This piece closes the inner edge of a sandwich ramp leaf and holds one side of a flexible hinge, which must slide out for replacement.

- Datum: y from the fold line, z from the leaf's underside, x from mid-leaf.
- The panel is 21.4 mm thick, with its edge at y = 12.5, glued from x = -492 to 492.
- The hinge has a 4 mm bead at y = 8, z = 20.7, on a 1.5 mm neck that rises to a fabric strip above z = 24.3. The strip bends over the fold through 177°.
- End pieces plug in below the bead from x = 520, and need screws from below at x = ±530 and ±549, y = 12. Their outer parts begin at x = 575.3.
- The leaf bends under 436 N m, with a second moment of 95,500 mm⁴ and its neutral axis at z = 17.
- Rain and grit. Two per ramp, 4,000 a year.

A long groove and a jaw of constant section suit an extrusion, here 6063-T6, sawn to 1,150 mm and anodised. Its underside sees 436,000 × 17 / 95,500 = 78 MPa, well within the alloy.

The jaw's flanges reach to y = 20 with 1.3 mm walls. They stand 21.7 mm apart, which leaves 0.15 mm of glue on each side of the panel, and have lead-ins at the tips.

The groove sits in the upper corner, between web and panel. It is 4.6 mm across with a 2.1 mm slot: 0.3 mm of play all round for sliding, yet far too narrow for the bead to pull through. It is open at both ends, so the hinge slides out lengthwise. The shoulder beside the fold has a 3 mm radius, and the slot's lips are rounded, to spare the hinge. Four 4.1 mm holes in the lower flange take the end pieces' screws.

The part in OpenSCAD (millimetres):

```openscad
// Hinge channel. It closes the panel's inner edge and holds one keder of the hinge, in a groove that is open at both ends; y runs from the fold.

$fn = 96;
eps = 0.01;

PLAY = 0.3;
DECK_T = 0.76;
BOTTOM_T = 0.46;
CORE_T = 20;
WALL = 1.3;  // of the channel
EDGE_R = 0.5;
BOND = 0.1;  // glue line under each skin
JAW_GLUE = 0.15;  // glue line between each skin and the jaws
BOTTOM_Z = WALL + JAW_GLUE;
CORE_Z = BOTTOM_Z + BOTTOM_T + BOND;
CORE_TOP = CORE_Z + CORE_T;
DECK_Z = CORE_TOP + BOND;
CHANNEL_X = 575;
INSET = 2;  // web from the leaf's edge
BORDER = 20;  // flange tips from the leaf's edge
LEAD_IN = [2, 0.4];  // at the flange tips
BORDER_Z = DECK_Z + DECK_T + JAW_GLUE + WALL;
BEAD_D = 4;
NECK = 1.5;
SHOULDER_R = 3;
GROOVE_D = BEAD_D + 2 * PLAY;
SLOT = NECK + 2 * PLAY;
BEAD_Y = 8;
BEAD_Z = BORDER_Z - WALL - GROOVE_D / 2;
HOLE_D = 4.1;
HOLE_Y = 12;
PLUG_SCREWS = [530, 549];
SCREWS = [for (s = [-1, 1], x = PLUG_SCREWS) s * x];

// The tip of a jaw's flange whose outer face lies at z, from that face round to the lead-in.
function flange_tip(z, inward) = [
    [BORDER, z, 0.4],
    [BORDER, z + inward * (WALL - LEAD_IN[1]), 0.4],
    [BORDER - LEAD_IN[0], z + inward * WALL]
];

function reversed(list) = [for (i = [len(list) - 1:-1:0]) list[i]];

// Points of an arc about c, from angle a0 to angle a1.
function arc(c, r, a0, a1) =
    let (n = max(2, ceil($fn * abs(a1 - a0) / 360)))
    [for (i = [0:n]) let (a = a0 + (a1 - a0) * i / n) c + r * [cos(a), sin(a)]];

// Points of the fillet at corner q, between its neighbours p and s.
function fillet(p, q, s, r) =
    let (
        u = (p - q) / norm(p - q),
        v = (s - q) / norm(s - q),
        half = acos(u * v) / 2,
        t = r / tan(half),
        c = q + (u + v) / norm(u + v) * r / sin(half),
        from = q + t * u - c,
        to = q + t * v - c,
        a0 = atan2(from[1], from[0]),
        a1 = atan2(to[1], to[0]),
        sweep = (a1 - a0 + 540) % 360 - 180
    )
    arc(c, r, a0, a0 + sweep);

function yz(p) = [p[0], p[1]];

// A polygon section; a corner's third number is its radius.
module profile(points) {
    n = len(points);
    polygon([
        for (i = [0:n - 1])
            let (p = points[i])
            each len(p) == 3
                ? fillet(yz(points[(i + n - 1) % n]), yz(p), yz(points[(i + 1) % n]), p[2])
                : [p]
    ]);
}

web = INSET + WALL;
boss = GROOVE_D / 2 + WALL;
inside = [
    [web, WALL, EDGE_R],
    [web, BEAD_Z - boss, EDGE_R],
    [BEAD_Y + boss, BEAD_Z - boss, boss - EDGE_R],
    [BEAD_Y + boss, BORDER_Z - WALL, 0.4]
];

// keder groove and its slot, with rounded lips
module groove() {
    top = BORDER_Z - BEAD_Z;
    lip_y = SLOT / 2 + EDGE_R;
    lip_z = sqrt(pow(GROOVE_D / 2 + EDGE_R, 2) - pow(lip_y, 2));  // centre of the rounding where the slot meets the groove
    a = atan2(lip_z, lip_y);
    translate([BEAD_Y, BEAD_Z])
        polygon(concat(
            [[lip_y, top + eps]],
            arc([lip_y, top - EDGE_R], EDGE_R, 90, 180),
            arc([lip_y, lip_z], EDGE_R, 180, 180 + a),
            // the lips' arcs already hold both ends of the groove's arc
            reversed([
                for (p = reversed(arc([0, 0], GROOVE_D / 2, a, -180 - a)))
                    if (norm(p - GROOVE_D / 2 * [cos(a), sin(a)]) > eps
                        && norm(p - GROOVE_D / 2 * [-cos(a), sin(a)]) > eps) p
            ]),
            arc([-lip_y, lip_z], EDGE_R, -a, 0),
            arc([-lip_y, top - EDGE_R], EDGE_R, 0, 90),
            [[-lip_y, top + eps]]
        ));
}

difference() {
    rotate([90, 0, 90])
        linear_extrude(2 * CHANNEL_X, center = true)
            difference() {
                profile(concat(
                    [[INSET, BORDER_Z, SHOULDER_R], [INSET, 0, EDGE_R]],
                    flange_tip(0, 1),
                    inside,
                    reversed(flange_tip(BORDER_Z, -1))
                ));
                groove();
            }

    // screw holes
    for (x = SCREWS)
        translate([x, HOLE_Y, -eps])
            cylinder(d = HOLE_D, h = WALL + 2 * eps);
}
```
